Two side arms, joined by plates, rock by 2.4° on a common axle to lower a scribing tool; this is the right one. From the axle's axis: the axle is Ø5, enters 2.8 mm from the inner face and is held by an M3 end screw with a Ø7 washer; a second Ø5 axle, for the tool's lever, sits 71 mm in front and 26 mm below and must be locked; a front plate lies 16 mm below, with M2.5 screws from above at 72 and 50 mm in front; a tail plate lies 24 mm above, with M3 screws at 85 and 117 mm behind. A Ø3 pin must reach 4 mm inward at 36 mm in front and 26 mm below, to end the lever's lift. Behind the axle, a fixed hose reaches 3 mm outward past the arm's inner face, and takes the room up to 6 mm above the axis. The lever's bearing spring pushes outward with 17 N; 40 a year.

The lever's axle lies low in front and the tail plate high behind, so the arm is cranked: a front bar 16 mm deep, an upright web 20 mm wide, and a rear bar 17 mm deep that starts 7 mm above the axle, over the hose.

It moves with the tool, so it should be light. Milled from 6 mm of aluminium 6061-T6 it weighs about 65 g. The 17 N sideways push acts right beside the front plate's screws, so the thin arm hardly bends.

- **Main axle:** a Ø10 recess from outside leaves a 3 mm floor, slightly thicker than the axle's reach, so that the end screw clamps the arm.
- **Lever axle:** an M3 grub screw from the front end locks it. The M2.5 thread above is drilled only 6.5 mm deep, which leaves 1 mm over the axle's bore.
- **Lift stop:** a countersunk M3 × 10 screw through a tapped hole stands out 4 mm inside and needs no separate pin.

The model, in CadQuery:

```python
"""Right arm."""

import cadquery as cq

PITCH = {2.5: 0.45, 3: 0.5}
ARM_Y, ARM_Z = 139, 252
LEVER_Y = 68
LEVER_Z = 226
ARM_T = 6
ARM_FRONT, ARM_REAR, ARM_LOW = 63, 265, (220, 236)
ARM_HIGH, ARM_WEB = (259, 276), 20
AXLE_D = 5
CROSS_SCREWS_Y = (67, 89)
LEVER_PIN_Y = 103
TAIL_SCREWS_Y = (224, 256)


def less(sizes, datum):
    return tuple(size - datum for size in sizes)


# About the arm's axle
(front, rear), low, high, web = less((ARM_FRONT, ARM_REAR), ARM_Y), less(ARM_LOW, ARM_Z), less(ARM_HIGH, ARM_Z), ARM_WEB / 2
pin = (LEVER_Y - ARM_Y, LEVER_Z - ARM_Z)

arm = (
    cq.Workplane("YZ")
    .polyline([
        (front, low[0]), (web, low[0]), (web, high[0]), (rear, high[0]),
        (rear, high[1]), (-web, high[1]), (-web, low[1]), (front, low[1]),
    ])
    .close()
    .extrude(ARM_T / 2, both=True)
)
for y, z, radius in [(front, low[0], 3), (web, low[0], 5), (web, high[0], 3), (-web, high[1], 3), (-web, low[1], 3)]:
    arm = arm.edges("|X").edges(cq.selectors.NearestToPointSelector((0, y, z))).fillet(radius)

# Axle, lever axle and lever pin, from the outer face
outer = cq.Workplane("YZ", origin=(ARM_T / 2, 0, 0))
arm = arm.copyWorkplane(outer).pushPoints([(0, 0)]).cboreHole(AXLE_D, 10, ARM_T / 2)
arm = arm.copyWorkplane(outer).pushPoints([pin]).hole(AXLE_D)
# For ISO 10642 heads
arm = (
    arm.copyWorkplane(outer)
    .pushPoints([(LEVER_PIN_Y - ARM_Y, LEVER_Z - ARM_Z)])
    .cskHole(3, 2 * 1.12 * 3, 90)
)

arm = (
    arm.copyWorkplane(cq.Workplane("XZ", origin=(0, front, pin[1])))
    .pushPoints([(0, 0)])
    .hole(3, LEVER_Y - ARM_FRONT)
)

# the front thread stops short of the lever axle's bore
arm = (
    arm.copyWorkplane(cq.Workplane("XY", origin=(0, 0, low[1])))
    .pushPoints([(0, y - ARM_Y) for y in CROSS_SCREWS_Y])
    .cboreHole(2.5 - PITCH[2.5], 2.5, 5.7, 6.5)
)

# Blind threads; the core drill goes three pitches deeper.
arm = (
    arm.copyWorkplane(cq.Workplane("XY", origin=(0, 0, high[1])))
    .pushPoints([(0, y - ARM_Y) for y in TAIL_SCREWS_Y])
    .cboreHole(3 - PITCH[3], 3, 8, 8 + 3 * PITCH[3])
)

result = arm
```
